Each end of our ceiling vehicle has a contact bumper. Design the firm backing for its switch and rubber, 600 a year. Heights count from the top of the plate that carries it.

- Plate: 6.35 mm thick. Its edge is a nose of 109 mm radius, through 104 degrees, with straight flanks of 93 mm. At mid-thickness it has M3 threads, 13.3 and 73.3 mm along each flank from the arc.
- In front: a ribbon switch from −8 to +6 mm, and rubber from −14 to +12 mm. Both need a smooth face. The switch's lead goes back through the left flank, seen facing outward, 112 mm from the arc at −1 mm.
- Side panels, from −25 to +12 mm high, begin 133 mm along the flanks. The band should roughly match their height.
- The track passes at +18 mm; covers end at −36 mm.

The wheels slip when the vehicle pushes with 0.4 × 105 × 9.81 = 412 N.

The backing follows the plate's edge at constant height, so it is a strip of aluminium 5052-H32, 4.76 mm thick. It is cut by laser, rolled at the nose and powder-coated white. At 600 a year it needs no tool of its own.

The nose is rolled to 109 mm inside. The band then lies on the plate's edge, and a push of 412 N at the nose goes straight into the plate. Beyond the arc, each flank runs on for 132 mm and stops 1 mm short of the side panel. Its last 39 mm stand beyond the plate's end, and they set the sheet's thickness: 412 N square on the tip gives 412 × 39 = 16,070 N mm, which would be 268 MPa in a section of 39 × 3.04 mm, and 5052-H32 yields at about 193 MPa. At 4.76 mm it is 109 MPa. The added 1.72 mm go outward, so that the band still lies on the plate's edge. The designer of switch and rubber is asked to set both 1.72 mm further out; the rubber then stands 1.7 mm proud of the side panels.

The band is 39 mm high, from −27 to +12 mm. It backs the rubber over its full height and nearly matches the panels' height, with its lower edge 2 mm deeper.

Four M3 screws hold it. Their holes are countersunk, since raised heads would lift switch and rubber off the face. A 6 mm hole in the left flank lets the lead through.

The part in OpenSCAD (millimetres):

```openscad
// Bumper band. z = 0 is the top of the plate that carries it, and x points outward from the vehicle's middle.
// The slants are the brief's flanks, the far one on the left. Places along them count from the corner
// where the body's side would meet the slant, 178.35 before the arc.

$fn = 96;

BAND_T = 4.76;  // the flanks' ends stand free beyond the plate
PLATE_T = 6.35;
CLEAR_3 = 3.4;
BODY_HALF = 202;
SLANT_X = 289;
SLANT = 38;
COVER_T = 3;
TOP_Z = 668;
TOP_T = 12;
BAND_Z = 643;   // the side panels' upper band
BAND_END = 45;  // how far it runs along the slant
BUMPER_R = 120;
BAND_SCREWS = [105, 165];
CONTACT_START = 58;
CONTACT_ZS = [-8, 6];
PLATE_OUT = -8.04;  // the plate's edge, out from the covers' inside
BAND_OUT = PLATE_OUT + BAND_T;
HOLE_DEPTH = BAND_T + 1;  // right through
eps = 0.01;

function polar(radius, angle, about = [0, 0]) =
    about + radius * [cos(angle), sin(angle)];

// A point on the front far slant of the body's plan, out from the covers' inside.
function on_slant(along, out = 0) =
    polar(out, 90 - SLANT, polar(along, -SLANT, [SLANT_X, BODY_HALF]));

// The nose's radius, and the centre of its bend.
function nose_radius(out) = BUMPER_R - COVER_T + out;
function nose_centre(out) =
    let (p = on_slant(0, out))
    [p.x + p.y / tan(SLANT) - nose_radius(out) / sin(SLANT), 0];

// Along one slant, round the nose and back along the other.
function bumper_path(out, start = BAND_END + 1) =
    let (p = on_slant(start, out), swing = 90 - SLANT)
    concat(
        [p],
        [for (a = [swing:-1:-swing]) polar(nose_radius(out), a, nose_centre(out))],
        [[p.x, -p.y]]
    );

function reversed(points) = [for (i = [len(points) - 1:-1:0]) points[i]];

// A place on the front far slant: z outward.
module slant_face(along, z, out) {
    p = on_slant(along, out);
    translate([p.x, p.y, z])
        rotate([0, 0, -SLANT])
            rotate([-90, 0, 0])
                children();
}

module countersink_hole(radius, sink_radius, depth) {
    rotate_extrude()
        polygon([
            [0, -depth],
            [radius, -depth],
            [radius, radius - sink_radius],
            [sink_radius + eps, eps],
            [0, eps]
        ]);
}

module band() {
    difference() {
        translate([0, 0, BAND_Z - TOP_Z - 2])
            linear_extrude(TOP_T - (BAND_Z - TOP_Z - 2))
                polygon(concat(
                    bumper_path(PLATE_OUT),
                    reversed(bumper_path(BAND_OUT))
                ));

        for (side = [0, 1], s = BAND_SCREWS)
            mirror([0, side, 0])
                slant_face(s, -PLATE_T / 2, BAND_OUT)
                    countersink_hole(CLEAR_3 / 2, 3.36, HOLE_DEPTH);

        // for the switch strip's lead
        slant_face(CONTACT_START + 8, (CONTACT_ZS[0] + CONTACT_ZS[1]) / 2, BAND_OUT)
            translate([0, 0, -HOLE_DEPTH])
                cylinder(r = 3, h = HOLE_DEPTH + eps);
    }
}

band();
```
